Needed: an end piece for the aluminium box tube that runs down the shank in a knee exoskeleton. It closes the tube near the ankle and anchors the lower cuff.

- The tube measures 36 x 16 mm outside with a 1 mm wall, and ends 266 mm below the knee axis.
- Two M4 screws come through the tube's wall from the wearer's side, 238 and 256 mm below the knee axis and 11 mm in front of the tube's centre line.
- At full torque each screw pulls toward the wearer with about 600 N.
- The whole link may reach 320 mm below the knee axis.
- The end is beside the wearer's lower leg and must not catch clothing or scratch.
- It is bonded in once and never removed. Ten a year.

The screws need depth that a 1 mm tube wall cannot give. This piece therefore reaches back into the tube as two 1.2 mm rails, joined by a 3 mm cross wall at each screw.

At those walls, 10 mm bosses take M4 inserts 8 mm long. The pull presses the bosses onto the tube's wall from inside, and the cross walls spread it to the corners. The adhesive in the 0.1 mm gap only has to keep the piece in place.

Outside, the tip adds 14 mm, so the link ends at 280 mm. It continues the tube's 36 x 16 mm section, narrows toward a blunt nose with 8 mm corner radii, and has its outer edges rounded by 1 mm for clothing and skin.

Printed PA12 lets me hollow it, with 1.2 mm skins on the two broad faces. The hollow opens toward the tube, so loose powder falls out before bonding. No mould is justified for ten pieces.

The part in FreeCAD (millimetres):

```python
"""Link tip. It closes the tube, and holds the shin cuff's inserts."""

import math

import FreeCAD as App
import Part
from FreeCAD import Vector

PILLAR_R = 5
PULLEY_T = 7.6
LINK_L, LINK_W, LINK_T, LINK_WALL, LINK_EDGE = 280, 36, 16, 1, 1
LINK_TIP_W = 14
LINK_TIP_L = 14
LINK_TIP_R = 8
BOND = 0.1
RAIL_T, CROSS_T = 1.2, 3
NECK_W = LINK_W - 2 * (LINK_WALL + BOND)
NECK_FACE = -PULLEY_T / 2
LINK_FACE = NECK_FACE + BOND + LINK_WALL
LINK_BACK = LINK_FACE - LINK_T
CORE_BACK = LINK_BACK + LINK_WALL + BOND
LINK_TO = LINK_L - LINK_TIP_L
SKIN = 1.2
WEB_AT = 9
SHANK_CUFFS = (131, 247)
LONG_INSERT_L = 8
CUFF_SCREW_Y = (-11, 11)  # on the side that the leg lifts
INSERT = {3: (4, 4), 4: (5, 6)}
LINK_INSERTS_AT = [(cuff + z, y) for cuff, y in zip(SHANK_CUFFS, CUFF_SCREW_Y) for z in (-WEB_AT, WEB_AT)]


def posts(places, radius, low, high):
    """Round posts along z, to add or to take away."""
    return [Part.makeCylinder(radius, high - low, Vector(x, y, low)) for x, y in places]


def mirrored(flank):
    return [*[(x, -y) for x, y in flank], *flank[::-1]]


def prism(places, radii, low, height):
    """A polygon with rounded corners, extruded along z. A radius of 0 keeps the corner sharp."""
    points = [Vector(x, y, low) for x, y in places]
    corners = []
    for i, (point, radius) in enumerate(zip(points, radii)):
        if not radius:
            corners.append((point,))
            continue
        back = (points[i - 1] - point).normalize()
        ahead = (points[(i + 1) % len(points)] - point).normalize()
        half_angle = back.getAngle(ahead) / 2
        reach = radius / math.tan(half_angle)
        middle = (back + ahead).normalize() * (radius / math.sin(half_angle) - radius)
        corners.append((point + back * reach, point + middle, point + ahead * reach))
    edges = []
    for i, corner in enumerate(corners):
        if len(corner) == 3:
            edges.append(Part.Arc(*corner).toShape())
        edges.append(Part.LineSegment(corner[-1], corners[(i + 1) % len(corners)][0]).toShape())
    return Part.Face(Part.Wire(edges)).extrude(Vector(0, 0, height))


def link_ladder(start, end, inserts):
    """Two rails that lie in the link's tube. At each insert a cross wall takes the screw's pull to the tube's corners."""
    height = NECK_FACE - CORE_BACK
    rails = [
        Part.makeBox(end - start, RAIL_T, height, Vector(start, side * (NECK_W - RAIL_T) / 2 - RAIL_T / 2, CORE_BACK))
        for side in (-1, 1)
    ]
    walls = [
        Part.makeBox(CROSS_T, NECK_W, height, Vector(x - CROSS_T / 2, -NECK_W / 2, CORE_BACK))
        for x, _ in inserts
    ]
    pillars = posts(inserts, PILLAR_R, CORE_BACK, CORE_BACK + LONG_INSERT_L + 1)
    ladder = rails[0].multiFuse([rails[1], *walls, *pillars]).removeSplitter()
    return ladder.cut(posts(inserts, INSERT[4][0] / 2, CORE_BACK, CORE_BACK + LONG_INSERT_L + 1))


inserts, half = LINK_INSERTS_AT[2:], LINK_W / 2
outline = mirrored([(LINK_TO, half), (LINK_TO + 3, half), (LINK_L, LINK_TIP_W / 2)])
radii = [0, LINK_TIP_R / 2, LINK_TIP_R, LINK_TIP_R, LINK_TIP_R / 2, 0]
tip = prism(outline, radii, LINK_BACK, LINK_T)
tip = tip.makeFillet(
    LINK_EDGE,
    [edge for edge in tip.Edges if edge.BoundBox.ZLength < 0.01 and edge.CenterOfMass.x > LINK_TO + 1],
)
hollow = mirrored([(LINK_TO, NECK_W / 2 - RAIL_T), (LINK_TO + 3, NECK_W / 2 - RAIL_T), (LINK_L - 2 * SKIN, LINK_TIP_W / 2)])
tip = tip.cut(prism(hollow, [0] * len(hollow), LINK_BACK + SKIN, LINK_T - 2 * SKIN))
tip = tip.fuse(link_ladder(inserts[0][0] - CROSS_T / 2, LINK_TO, inserts)).removeSplitter()

result = tip
Part.show(result)
```
